Housing of a pneumatic two-jaw gripper, for use among chips. Datum: axis at the underside, z up, jaws along y; sizes in mm.
- Piston 49.6 across, underside at z 4.8 to 10.5, top 8.5 higher; its seal stays within z 6.4 to 15.4. An 11.94 stem passes up, sealed.
- Wedge head 27.94 across, z 27 to 54.7, side force 1,420 N.
- Two steel jaws, each opening by 4: neck 12.72, flanges 21.5 x 4.42 from z 42.5. Under them hang steel hooks for the M5 switches, 12.4 wide, down to z 30, their lower ends at y ±17.5 to ±28.5 when closed; outside these, dust blocks down to z 26.3.
- Cap: 52.9 spigot; O-ring against the flat underside, in a groove 55 to 60.4 across; at radius 34.5, M4 on ±x and ±y, 3 mm dowel at 112.5°.
- Cover 49.6 x 1.5, M4 at x ±18.
- Robot: four M5 on a 70 circle at 45°, heads above.
- Two G1/8 fittings towards +x, 7 bar.
- M5 x 0.5 switches at y ±19, z 32.5 and y −30.5, z 33.5; magnetic ones at radius 37.3.
- Grease must reach the wedge.
- 400 a year, within 100 across.

Cylinder, stem bore and wedge guide share one axis, so I turn the body, 80 mm across, from 6061-T6 bar and mill the rest. Hard anodising gives the steel jaws and the seal a hard surface to run on.

The 50 mm bore ends at z 19. A 53 mm mouth takes the spigot, and a 4 mm long cone leads the seal in. Above lies a 7 mm roof with the stem seal's groove. The stem runs clear in 12.1 mm, because the 28 mm bore guides the wedge head and takes the side force.

The T-slot is 12.8 mm wide with a 22 x 4.5 mm guide, which leaves the jaws 0.08 mm before anodising. Scallops down to z 25 give the M5 heads flat seats.

One air passage opens in the cone and the other at z 16.8, so the seal crosses neither. An M5 port at z 33.5 brings grease to the wedge.

CAD program (build123d, mm):

```python
"""Body."""

import math
from build123d import *

BODY_D, BODY_H = 80, 57
TAPER_H, TAPER_ANGLE, RIM_ROUND = 7.5, 15, 0.8
GROOVE_Z, GROOVE_W, GROOVE_DEPTH = 21.5, 2, 1.5
RECESS_D = 50
SLOT_W, SLOT_FLOOR, SLOT_LEAD = 12.8, 26, 0.4
GUIDE_W, GUIDE_Z, GUIDE_H, GUIDE_CHAMFER = 22, 42.5, 4.5, 0.6
SCALLOP_D, SCALLOP_PCD, SCALLOP_FLOOR, SCALLOP_ROUND = 25, 85, 25, 1.5
RIDGE_PITCH, RIDGE_STEP = 1, 0.025  # their walls narrow at each step-down of the cutter, whose round corner leaves the ridges
MOUNT_D, MOUNT_PCD, MOUNT_ANGLES = 5.3, 70, (45, 135, 225, 315)  # M5 screws into the host's adapter plate
SWITCH_D, SWITCH_R, SWITCH_ANGLES = 6, 37.3, (166, 194)  # C-slots for round magnetic switches
SLIT_W, SLIT_X, SLIT_Y = 4, -36, 9.6
ACCESSORY_D, ACCESSORY_X, ACCESSORY_Y = 5, -15.5, 19.5
ACCESSORY_DEPTH = 17
SENSOR_D = 5
CLOSED_SENSOR_Y, CLOSED_SENSOR_Z, CLOSED_SENSOR_SEAT, CLOSED_SENSOR_BORE = 19, 32.5, 19.5, 7  # these switches are locked by clamp screws
OPEN_SENSOR_Y, OPEN_SENSOR_Z, OPEN_SENSOR_SEAT, OPEN_SENSOR_BORE = 30.5, 33.5, 17, 8.5  # this one by its own nut, 7 across flats
CLAMP_D = 3
CLAMP_X = 13.4
CLAMP_ACCESS = 3.3
CLAMP_PLACES = [(CLAMP_X, -CLOSED_SENSOR_Y), (ACCESSORY_X, CLOSED_SENSOR_Y)]
PURGE_D, PURGE_Z, PURGE_SPOT, PURGE_SEAT = 5, 33.5, 8.5, 39.4  # M5 port for a grease nipple or purge fitting, 7 across flats
PURGE_THREAD, PURGE_PASSAGE = 7, 4.2
PAD_Y, PAD_Z = 39.2, 14  # bracket pad under each jaw
PAD_SCREW_D, PAD_SCREW_Z, PAD_SINK = 3, 19.3, 4.3
PAD_THREAD = 6
PORT_D = 9.728
PORT_CORE = 8.8
PORT_SPOT, PORT_SEAT, PORT_ANGLE = 16.2, 39, 16  # sealing face to ISO 1179-1, for a bonded seal of 15.9 or a hexagon of 14
PORT_THREAD, PORT_DEPTH, PASSAGE_D = 7.4, 9, 2
OPEN_PORT_Z, CLOSE_PORT_Z = 8.5, 13.5
PORTS = [(-PORT_ANGLE, OPEN_PORT_Z), (PORT_ANGLE, CLOSE_PORT_Z)]
OPEN_PASSAGE_Z, OPEN_PASSAGE_RISE, OPEN_PASSAGE_L = 3.3, 30, 6  # starts in the bore's lead-in, where the piston's seal is still free
CLOSE_PASSAGE_Z = 16.8  # above the seal's highest place
BORE_D, BORE_H, MOUTH_D, MOUTH_H, BORE_LEAD = 50, 19, 53, 2, 4  # the mouth takes the cap's spigot, and a cone leads from it into the bore
WEDGE_D = 28
ROD_BORE = 12.1
ROD_GROOVE_D = 15.3
ROD_GROOVE_Z = 21.2
ROD_GROOVE_W = 2.7
CAP_SCREW_D = 4
CAP_SCREW_R = 34.5
CAP_SCREW_ANGLES = (0, 90, 180, 270)
CAP_THREAD = 9
CLOCK_ANGLE = 112.5
CLOCK_IN_BODY = 6
CLOCK_ROOM = 4
CLOCK_HOLE = 2.99  # reamed small, since the body is aluminium
VENT_D = 1.6  # lets the air out from under a pressed dowel, which stops on the shoulder round it
COVER_T = 1.5
COVER_SCREW_D, COVER_SCREW_X = 4, 18
COVER_THREAD = 8
PITCH = {3: 0.5, 4: 0.7, 5: 0.8, 6: 1}
EDGE, BREAK = 0.5, 0.3  # lead-in chamfer, broken edge
UP = (Align.CENTER, Align.CENTER, Align.MIN)
DOWN = (Align.CENTER, Align.CENTER, Align.MAX)


def tan(angle):
    return math.tan(math.radians(angle))


def polar(radius, angle, z=0):
    return radius * math.cos(math.radians(angle)), radius * math.sin(math.radians(angle)), z


def radial(radius, angle, z):
    """A plane on the body's wall that looks outward, with its Y up."""
    return Plane(polar(radius, angle, z), x_dir=polar(1, angle + 90), z_dir=polar(1, angle))


def underside(x=0, y=0, z=0):
    return Plane((x, y, z), x_dir=(1, 0, 0), z_dir=(0, 0, -1))


def drill_depth(thread, pitch):
    return thread + 3 * pitch


def turned(profile):
    with BuildPart() as part:
        with BuildSketch(Plane.XZ):
            Polygon(*profile, align=None)
        revolve(axis=Axis.Z)
    return part.part


def drilled(d, depth, mouth=0):
    """The room of a blind hole below z = 0, with a 140 degree point and a countersunk mouth."""
    lead = [(mouth / 2, 0), (d / 2, (d - mouth) / 2)] if mouth else [(d / 2, 0)]
    return turned([(0, 0), *lead, (d / 2, -depth), (0, -depth - d / 2 * tan(20))])


def dowel_seat(d, depth, vent):
    """The room of a pressed dowel below z = 0: a countersunk hole with a flat shoulder, and a vent that runs on."""
    return turned([(0, 0), ((d + EDGE) / 2, 0), (d / 2, -EDGE / 2), (d / 2, -depth), (VENT_D / 2, -depth), (VENT_D / 2, -depth - vent),
                   (0, -depth - vent - VENT_D / 2 * tan(20))])


def tapped(d, thread, mouth=0):
    """The room of a blind thread below z = 0, with its tap drill running on."""
    core, depth = (d - PITCH[d]) / 2, drill_depth(thread, PITCH[d])
    lead = [(mouth / 2, 0), (d / 2, (d - mouth) / 2)] if mouth else [(d / 2, 0)]
    return turned([(0, 0), *lead, (d / 2, -thread), (core, -thread), (core, -depth), (0, -depth - core * tan(20))])


def cut(room, *places):
    """Takes a hole's room out of the part that is being built, at each place."""
    for place in places:
        add((place.location if isinstance(place, Plane) else Location(place)) * room, mode=Mode.SUBTRACT)


SENSORS = [*[(side, -side * CLOSED_SENSOR_Y, CLOSED_SENSOR_Z, CLOSED_SENSOR_SEAT, CLOSED_SENSOR_BORE) for side in (1, -1)],
           (1, -OPEN_SENSOR_Y, OPEN_SENSOR_Z, OPEN_SENSOR_SEAT, OPEN_SENSOR_BORE)]
RIDGE_COUNT = (BODY_H - SCALLOP_FLOOR) // RIDGE_PITCH
RIDGES = [(SCALLOP_D / 2 + (RIDGE_COUNT / 2 - k) * RIDGE_STEP, BODY_H - k * RIDGE_PITCH) for k in range(1, RIDGE_COUNT + 1)]  # radius and height, from the top
OPEN_PASSAGE = Plane(polar((MOUTH_D - (MOUTH_D - BORE_D) * (OPEN_PASSAGE_Z - MOUTH_H) / BORE_LEAD) / 2, -PORT_ANGLE, OPEN_PASSAGE_Z),
                     z_dir=polar(-1, -PORT_ANGLE, -tan(OPEN_PASSAGE_RISE)))


def switch_slots():
    with BuildSketch() as slots:
        with Locations([polar(SWITCH_R, a) for a in SWITCH_ANGLES]):
            Circle(SWITCH_D / 2)
        with Locations([(SLIT_X, side * SLIT_Y) for side in (1, -1)]):
            Rectangle(SWITCH_D, SLIT_W, align=(Align.MAX, Align.CENTER))
    return slots.sketch


def scallop_room():
    """The room of one scallop on its own axis, with the ridges of its wall."""
    r, floor_r = RIDGES[0][0], RIDGES[-1][0]
    with BuildPart() as room:
        with BuildSketch(Plane.XZ):
            for radius, z in RIDGES:
                with Locations((0, z)):
                    RectangleRounded(2 * radius, BODY_H, SCALLOP_ROUND, align=(Align.CENTER, Align.MIN))
            # The floor is flat up to the wall, so that the head of an M5 screw to ISO 4762 seats all round
            with Locations((0, SCALLOP_FLOOR)):
                Rectangle(2 * floor_r, BODY_H, align=(Align.CENTER, Align.MIN))
            Polygon((r - 1, BODY_H - BREAK - 1), (r + BREAK + 1, BODY_H + 1), (r - 1, BODY_H + 1), align=None)
            split(bisect_by=Plane.YZ)
        revolve(axis=Axis.Z)
    return room.part


def guide_lead():
    """The room of the lead-in chamfers on the floor and the roof of the T-guide, at both of its ends."""
    r, low, high = BODY_D / 2, GUIDE_Z, GUIDE_Z + GUIDE_H
    with BuildPart() as room:
        add(turned([(r - SLOT_LEAD, low), (r + 1, low - SLOT_LEAD - 1), (r + 1, high + SLOT_LEAD + 1), (r - SLOT_LEAD, high)]))
        Box(GUIDE_W, 2 * BODY_D, BODY_H, align=UP, mode=Mode.INTERSECT)
    return room.part


r, bore, mouth, rod, guide = BODY_D / 2, BORE_D / 2, MOUTH_D / 2, ROD_BORE / 2, WEDGE_D / 2
top_r, recess_z = r - TAPER_H * tan(TAPER_ANGLE), BODY_H - COVER_T
with BuildPart() as body:
    # Outer groove, taper, cover recess, the wedge's guide, rod bore with its seal groove, and the cylinder with its lead-in
    with BuildSketch(Plane.XZ) as section:
        Polygon((mouth + BREAK, 0), (r, 0), (r, BODY_H - TAPER_H), (top_r, BODY_H), (RECESS_D / 2 + BREAK, BODY_H),
                (RECESS_D / 2, BODY_H - BREAK), (RECESS_D / 2, recess_z), (guide + EDGE, recess_z), (guide, recess_z - EDGE), (guide, SLOT_FLOOR),
                (rod + BREAK, SLOT_FLOOR), (rod, SLOT_FLOOR - BREAK), (rod, BORE_H + EDGE), (rod + EDGE, BORE_H),
                (bore, BORE_H), (bore, MOUTH_H + BORE_LEAD), (mouth, MOUTH_H), (mouth, BREAK), align=None)
        fillet(section.vertices().group_by(Axis.Y)[-1].sort_by(Axis.X)[-1], RIM_ROUND)
        with Locations((r - GROOVE_DEPTH, GROOVE_Z)):
            Rectangle(GROOVE_DEPTH, GROOVE_W, align=(Align.MIN, Align.MIN), mode=Mode.SUBTRACT)
        chamfer(section.vertices().group_by(Axis.X)[-1].sort_by(Axis.Y)[1:3], BREAK)
        with Locations((0, ROD_GROOVE_Z)):
            Rectangle(ROD_GROOVE_D / 2, ROD_GROOVE_W, align=(Align.MIN, Align.MIN), mode=Mode.SUBTRACT)
    revolve(axis=Axis.Z)
    # T-slot of the jaws, and the bracket pads under its ends
    with BuildSketch(Plane.XZ) as slot:
        with Locations((0, SLOT_FLOOR)):
            Rectangle(SLOT_W, BODY_H, align=(Align.CENTER, Align.MIN))
        with Locations((0, GUIDE_Z)):
            Rectangle(GUIDE_W, GUIDE_H, align=(Align.CENTER, Align.MIN))
        chamfer(slot.vertices().group_by(Axis.Y)[2].sort_by(Axis.X)[1:3], GUIDE_CHAMFER)
        with Locations((0, BODY_H - BREAK)):
            Trapezoid(SLOT_W + 2 * (BREAK + 1), BREAK + 1, 45, rotation=180, align=(Align.CENTER, Align.MAX))
    extrude(amount=BODY_D, both=True, mode=Mode.SUBTRACT)
    cut(guide_lead(), (0, 0, 0))
    with Locations(radial(PAD_Y, 90, PAD_Z), radial(PAD_Y, 270, PAD_Z)):
        Box(BODY_D, SLOT_FLOOR - PAD_Z, r, align=(Align.CENTER, Align.MIN, Align.MIN), mode=Mode.SUBTRACT)
    cut(tapped(PAD_SCREW_D, PAD_THREAD, PAD_SINK), radial(PAD_Y, 90, PAD_SCREW_Z), radial(PAD_Y, 270, PAD_SCREW_Z))
    # Scallops with the mounting holes in their floors, and the switch slots
    cut(scallop_room(), *[Plane(polar(SCALLOP_PCD / 2, a), x_dir=polar(1, a), z_dir=(0, 0, 1)) for a in MOUNT_ANGLES])
    with Locations([polar(MOUNT_PCD / 2, a) for a in MOUNT_ANGLES]):
        Cylinder(MOUNT_D / 2, BODY_H, align=UP, mode=Mode.SUBTRACT)
    extrude(switch_slots(), amount=BODY_H, mode=Mode.SUBTRACT)
    with Locations([polar(SWITCH_R, a, BODY_H) for a in SWITCH_ANGLES]):
        Cone(SWITCH_D / 2 - 1, SWITCH_D / 2 + BREAK, BREAK + 1, align=DOWN, mode=Mode.SUBTRACT)
    # Holes in the top face and in the underside
    with Locations([(ACCESSORY_X, side * ACCESSORY_Y, BODY_H) for side in (1, -1)]):
        Cylinder(ACCESSORY_D / 2, ACCESSORY_DEPTH, align=DOWN, mode=Mode.SUBTRACT)
    cut(tapped(COVER_SCREW_D, COVER_THREAD), (COVER_SCREW_X, 0, recess_z), (-COVER_SCREW_X, 0, recess_z))
    cut(tapped(CAP_SCREW_D, CAP_THREAD, CAP_SCREW_D + EDGE), *[underside(*polar(CAP_SCREW_R, a)) for a in CAP_SCREW_ANGLES])
    cut(dowel_seat(CLOCK_HOLE, CLOCK_IN_BODY, CLOCK_ROOM), underside(*polar(CAP_SCREW_R, CLOCK_ANGLE)))
    # Sensor seats, which look at the jaws' hooks, and the clamp screws across the two 'closed' ones
    for side, y, z, seat, counterbore in SENSORS:
        with Locations(Plane((side * seat, y, z), z_dir=(side, 0, 0))):
            Cylinder(counterbore / 2, r, align=UP, mode=Mode.SUBTRACT)
            Cylinder(SENSOR_D / 2, seat, align=DOWN, mode=Mode.SUBTRACT)
    cut(drilled(CLAMP_ACCESS, ACCESSORY_DEPTH), (*CLAMP_PLACES[0], BODY_H))
    with Locations([(x, y, CLOSED_SENSOR_Z) for x, y in CLAMP_PLACES]):
        Cylinder(CLAMP_D / 2, BODY_H - ACCESSORY_DEPTH - CLOSED_SENSOR_Z, align=UP, mode=Mode.SUBTRACT)
    # Purge port into the wedge's room
    with Locations(radial(PURGE_SEAT, 0, PURGE_Z)):
        Cylinder(PURGE_SPOT / 2, r, align=UP, mode=Mode.SUBTRACT)
        Cylinder(PURGE_PASSAGE / 2, PURGE_SEAT, align=DOWN, mode=Mode.SUBTRACT)
        Cylinder(PURGE_D / 2, PURGE_THREAD, align=DOWN, mode=Mode.SUBTRACT)
        Cone(PURGE_D / 2, (PURGE_D + EDGE) / 2, EDGE / 2, align=DOWN, mode=Mode.SUBTRACT)
    # Air ports: the lower one leads under the piston and opens, the upper one leads over it and closes
    for angle, z in PORTS:
        with Locations(radial(PORT_SEAT, angle, z)):
            Cylinder(PORT_SPOT / 2, r, align=UP, mode=Mode.SUBTRACT)
            Cylinder(PORT_D / 2, PORT_THREAD, align=DOWN, mode=Mode.SUBTRACT)
            Cylinder(PORT_CORE / 2, PORT_DEPTH, align=DOWN, mode=Mode.SUBTRACT)
            Cone(PORT_D / 2, PORT_D / 2 + BREAK, BREAK, align=DOWN, mode=Mode.SUBTRACT)
    cut(drilled(PASSAGE_D, OPEN_PASSAGE_L + 1), OPEN_PASSAGE.offset(1))
    cut(drilled(PASSAGE_D, PORT_SEAT - bore + 1), radial(PORT_SEAT, PORT_ANGLE, CLOSE_PASSAGE_Z))

result = body.part
```
